Please design the support under each pull-out rail of a switchgear cradle; two per cradle, 6,000 a year. The rails carry a circuit breaker, 200 N a side, and slide 180 mm forward for service.

Measure back from the front edge of the cradle's side plate. The rail is 8 thick, stands 2.9 off the 3 mm side plate, and has a straight underside. Pushed home, its front toe hooks 6 mm down and ends at 28. The breaker's rollers then load it anywhere from 56 to 191.

Drawn out, the front roller stands 124 ahead of the edge, and the rail's rear end, at 86, is held down from above. The rail then tips over the front of your part.

The cradle floor's upturned edge, 4 thick, runs along the side plate 10 mm below the rail. The breaker's feet pass 11.5 from the side plate, with 0.75 of side play. Indoor use, moved by hand.

A straight rail on a straight support needs only a bar: 10 mm square bright steel, sawn to 190, tapped and blackened. The height fills the gap between the floor's edge and the rail, so the load passes on into the floor's edge. The width puts 7.1 mm under the rail and leaves the feet 1.5 mm, or 0.75 after their play.

The bar starts at 29, just behind the rail's toe, and ends at 219, so the rollers always stand over it when the rail is home.

Drawn out is the worst case. If the front roller carries everything, the bar's front end takes 200 N x 210 / 57 = 740 N. Three M5 threads, 15, 95 and 175 from the front end, hold it to the side plate. Should the floor's edge lie low, the front screw carries 740 x 95 / 80 = 880 N, or 62 MPa on its 14.2 mm² stress area. The holes are tapped right through, which is simple to do in a jig.

CAD program (build123d, mm):

```python
"""Guide bar. y runs back from its front end, which lies 29 behind the side plate's front edge; x (across) and z (up) start at the middle of its section."""

from build123d import *

CUT = Mode.SUBTRACT


def span(middle, size):
    return (middle - size / 2, middle + size / 2)


def wide(size):
    return span(0, size)


def grid(us, vs):
    return [(u, v) for u in us for v in vs]


GUIDE_L = 190
GUIDE_SIZE = 10
GUIDE_HOLES = (15, 95, 175)


def oblong(u, v, r=0):
    with BuildSketch() as s:
        with Locations((sum(u) / 2, sum(v) / 2)):
            RectangleRounded(u[1] - u[0], v[1] - v[0], r) if r else Rectangle(u[1] - u[0], v[1] - v[0])
    return s.sketch


def discs(places, d):
    with BuildSketch() as s:
        with Locations(*places):
            Circle(d / 2)
    return s.sketch


def prism(axis, sketch, ends, mode=Mode.ADD, draft=0):
    """Extrudes a sketch in (y, z), (x, z) or (x, y) along the third axis; draft narrows it toward the second end."""
    way = Vector(*(float(axis == a) for a in "xyz"))
    plane = {"x": Plane.YZ, "y": Plane.XZ, "z": Plane.XY}[axis]
    run = way * (ends[1] - ends[0])
    faces = [f if f.normal_at().dot(run) > 0 else -f for f in (Pos(way * ends[0]) * (plane * sketch)).faces()]
    extrude(faces, amount=run.length, taper=draft, mode=mode)


def block(x, y, z, mode=Mode.ADD):
    prism("z", oblong(x, y), z, mode)


def drill(axis, places, d, ends=wide(1000)):
    prism(axis, discs(places, d), ends, CUT)


with BuildPart() as p:
    block(wide(GUIDE_SIZE), (0, GUIDE_L), wide(GUIDE_SIZE))
    drill("x", grid(GUIDE_HOLES, (0,)), 5)

result = p.part
```
